One side of a friction disc in a motor's holding brake needs a fixed, flat face to be clamped against. The disc's ring runs from 30 to 38 mm diameter, presses with 141 N and passes half of 1.7 N m to this part. Three spacers, 4 mm across, stand behind it on a 44 mm circle at 60°, 180° and 300°, each taking an M2.5 screw from the front. At 0°, 120° and 240° on the same circle, mounting screws with 4.5 mm heads must be able to pass through after the brake is stacked. The coil's two leads leave the brake body at −12°, past the rim of the armature on the disc's other side. A splined hub of 23.8 mm turns in the middle, and the surrounding cavity is 51.6 mm across. The space is dry but may stand unused for months, and the face must not rust to the lining. Make it for 50,000 brakes a year.

A flat ring with holes is a blanking job, so the plate is stamped from DC01 steel, 2 mm thick. Both faces are then ground, because the disc needs a flat face and the spacers a true seat, and nickel plating keeps rust off the lining.

The outside is 51 mm, 0.3 mm a side inside the cavity, and the 25 mm bore clears the hub by 0.6 mm. Three 2.7 mm holes take the spacer screws. Half the torque, 0.85 N m, comes to 13 N at each of them.

Three notches let the mounting screws' heads through. Their floors lie 19 mm from the axis, exactly at the lining's edge, so no friction area is lost and the heads still pass by 0.6 mm. The notches are 11 mm wide and centred 6.5° beside the screws, toward the leads, so that the plate and the armature share one notch pattern. Sharp outline corners are rounded to 1 mm.

The model, in OpenSCAD:

```openscad
// Brake plate.

$fn = 96;

BRAKE_PCD = 44;
PLATE_T = 2;
PLATE_D = 51;
PLATE_BORE = 25;
DISC_D = 38;
BRAKE_HOLE = 2.7;
SPACER_ANGLE = 60;
RIM_NOTCH_ANGLE = -6.5;
RIM_NOTCH_W = 11;
RIM_NOTCH_R = DISC_D / 2;
NOTCH_FILLET = 1.5;
CORNER_FILLET = 1;
eps = 0.01;

module polar(radius, count, start) {
    for (i = [0 : count - 1])
        rotate(start + i * 360 / count)
            translate([radius, 0])
                children();
}

// Three notches clear the mounting screws; the armature's, which match, also clear the coil's leads.
module notched_disc(outside, bore, corner) {
    difference() {
        offset(r = corner) offset(delta = -corner)
            difference() {
                circle(d = outside);
                polar(RIM_NOTCH_R + RIM_NOTCH_W / 2, 3, RIM_NOTCH_ANGLE)
                    offset(r = NOTCH_FILLET)
                        square(RIM_NOTCH_W - 2 * NOTCH_FILLET, center = true);
            }
        circle(d = bore);
    }
}

module plate() {
    difference() {
        linear_extrude(PLATE_T)
            notched_disc(PLATE_D, PLATE_BORE, CORNER_FILLET);
        polar(BRAKE_PCD / 2, 3, SPACER_ANGLE)
            translate([0, 0, -eps])
                cylinder(d = BRAKE_HOLE, h = PLATE_T + 2 * eps);
    }
}

plate();
```
